The front end of a small stator needs insulating before its coils are wound. Datum is the stack's front face, on the axis.

The stack is 16.1 mm long. Its ten poles are 1.6 mm wide, in two groups of five centred at 90 and 270 degrees, 34.56 degrees apart within a group. Pole shoes span 24.6 degrees and their backs lie at 8.9 mm radius; the slots end at 12.6 mm. A second insulator enters from the rear and covers the other half of each slot.

A needle winds 28 turns of 0.2 mm enamelled wire on each pole under tension. Five wires cross from a coil to the one opposite, and must stay away from the rotor in the 16 mm bore. The housing in front leaves a room 25.6 mm in diameter and 2.8 mm deep.

We build 1,000 motors a year, one of these in each.

Ten slots to line by hand with paper would be slow and uneven, so one PA6 moulding carries all ten slot sleeves. Their 0.6 mm walls cover the poles' flanks, the shoes' backs and the slots' backs. They are 7.9 mm long, 0.15 short of the middle, so two insulators never meet before they seat. Draft is 0.5 degrees, and 0.03 mm of play at the mouth lets them slide in.

Over each pole end lies a web 0.8 mm thick, its edges rounded by 0.4 mm to spare the enamel. Lips 2.2 mm high stand over the shoes and keep the coils from slipping inward to the rotor.

Behind each coil stands a fence, 2.5 mm high, out to 12.25 mm radius. The crossing wires are drawn tight round the backs of the fences, so coils and lips stand between them and the rotor. The fences clear the housing by 0.3 mm in height.

The model, in CadQuery:

```python
"""Insulator. z = 0 lies on the stack's end. The sleeves cover the poles' flanks, the shoes' backs and the slots' backs."""

from math import asin, cos, degrees, radians, sin, sqrt, tan
import cadquery as cq

STATOR_BORE = 16
POLES, POLE_W, SHOE_R, SLOT_R, POLE_TEETH = 10, 1.6, 8.9, 12.6, 4
TEETH = 50  # 0.72 degrees a step; the slots of a 100-tooth rotor are finer than the die can punch
TOOTH_STEP, POLE_STEP = 360 / TEETH, 360 / POLES
POLE_ANGLES = [180 + (k + 0.5) * POLE_STEP - (k % 5 - 2) * TOOTH_STEP / 5 for k in range(POLES)]
SHOE_HALF = POLE_TEETH * TOOTH_STEP / 2 - 2.1
SLEEVE_T, SLEEVE_L, SLEEVE_PLAY, SLEEVE_DRAFT = 0.6, 7.9, 0.03, 0.5  # the two insulators line each slot to the middle
WEB_T = 0.8
LIP_IN = 8.7
LIP_H = 2.2
LIP_HALF = SHOE_HALF + 0.5  # the plastic guards the shoes' punched tips
FENCE_IN, FENCE_R, FENCE_H = 11.55, 12.25, 2.5  # one behind each coil; the crossovers are drawn tight round them


def polar(r, angle):
    return r * cos(radians(angle)), r * sin(radians(angle))


def sector(inner, outer, half):
    """Part of a ring, about +x."""
    return (
        cq.Workplane("XY")
        .moveTo(*polar(inner, -half))
        .lineTo(*polar(outer, -half))
        .threePointArc((outer, 0), polar(outer, half))
        .lineTo(*polar(inner, half))
        .threePointArc((inner, 0), polar(inner, -half))
        .close()
    )


LINED_IN, LINED_OUT = SHOE_R + SLEEVE_PLAY + SLEEVE_T, SLOT_R - SLEEVE_PLAY - SLEEVE_T
WEB_W, RING_OUT = POLE_W + 2 * (SLEEVE_PLAY + SLEEVE_T), SLOT_R - SLEEVE_PLAY


def beside(r, offset):
    """Angle at radius r of a line that runs beside a ray from the centre."""
    return degrees(asin(offset / r))


def sleeve_corners(inset):
    """Radii and angles from the pole's middle, from the slot's back inwards."""
    outer, inner = RING_OUT - inset, SHOE_R + SLEEVE_PLAY + inset
    flank = POLE_W / 2 + SLEEVE_PLAY + inset
    return [(outer, beside(outer, flank)), (inner, beside(inner, flank))]


def room_corners(inset):
    """What the sleeves leave free of a slot, with its mouth."""
    outer, inner, mouth = LINED_OUT - inset, LINED_IN + inset, STATOR_BORE / 2 + inset
    flank = WEB_W / 2 + inset
    return [
        (outer, beside(outer, flank)),
        (inner, beside(inner, flank)),
        (inner, LIP_HALF + beside(inner, inset)),
        (mouth, LIP_HALF + beside(mouth, inset)),
    ]


def outline(corners, first, last, z):
    """Closed wire between the poles at the angles first and last; corners of one radius are joined by arcs."""
    path = [(r, first + a) for r, a in reversed(corners)] + [(r, last - a) for r, a in corners]
    wire = cq.Workplane("XY", origin=(0, 0, z)).moveTo(*polar(*path[0]))
    for (r0, a0), (r, a) in zip(path, path[1:] + path[:1]):
        if r == r0:
            wire = wire.threePointArc(polar(r, (a0 + a) / 2), polar(r, a))
        else:
            wire = wire.lineTo(*polar(r, a))
    return wire.close().val()


def drafted(corners, first, last):
    top = outline(corners(0), first, last, 0)
    end = outline(corners(SLEEVE_L * tan(radians(SLEEVE_DRAFT))), first, last, -SLEEVE_L)
    return cq.Workplane(obj=cq.Solid.makeLoft([top, end]))


def make_ring(bore, outside, width):
    return cq.Workplane("XY").circle(outside / 2).circle(bore / 2).extrude(width)


web = (
    cq.Workplane("XY", origin=((LIP_IN + LINED_IN) / 2, 0, 0))
    .box(LINED_OUT - LIP_IN, WEB_W, WEB_T, centered=(False, True, False))
    .edges("|X and >Z")
    .fillet(WEB_T / 2)  # spares the wire's enamel
)
lip = sector(LIP_IN, LINED_IN, LIP_HALF).extrude(LIP_H, taper=SLEEVE_DRAFT)
fence_side = sqrt(FENCE_R**2 - (WEB_W / 2) ** 2)
fence = (
    cq.Workplane("XY")
    .moveTo(FENCE_IN, -WEB_W / 2)
    .lineTo(fence_side, -WEB_W / 2)
    .threePointArc((FENCE_R, 0), (fence_side, WEB_W / 2))
    .lineTo(FENCE_IN, WEB_W / 2)
    .close()
    .extrude(FENCE_H)
)
pole_end = web.union(lip).union(fence)

insulator = make_ring(2 * LINED_OUT, 2 * RING_OUT, WEB_T)
for first, last in zip(POLE_ANGLES, POLE_ANGLES[1:] + [POLE_ANGLES[0] + 360]):
    sleeve = drafted(sleeve_corners, first, last).cut(drafted(room_corners, first, last))
    insulator = insulator.union(sleeve)
for angle in POLE_ANGLES:
    insulator = insulator.union(pole_end.rotate((0, 0, 0), (0, 0, 1), angle))

result = insulator
```
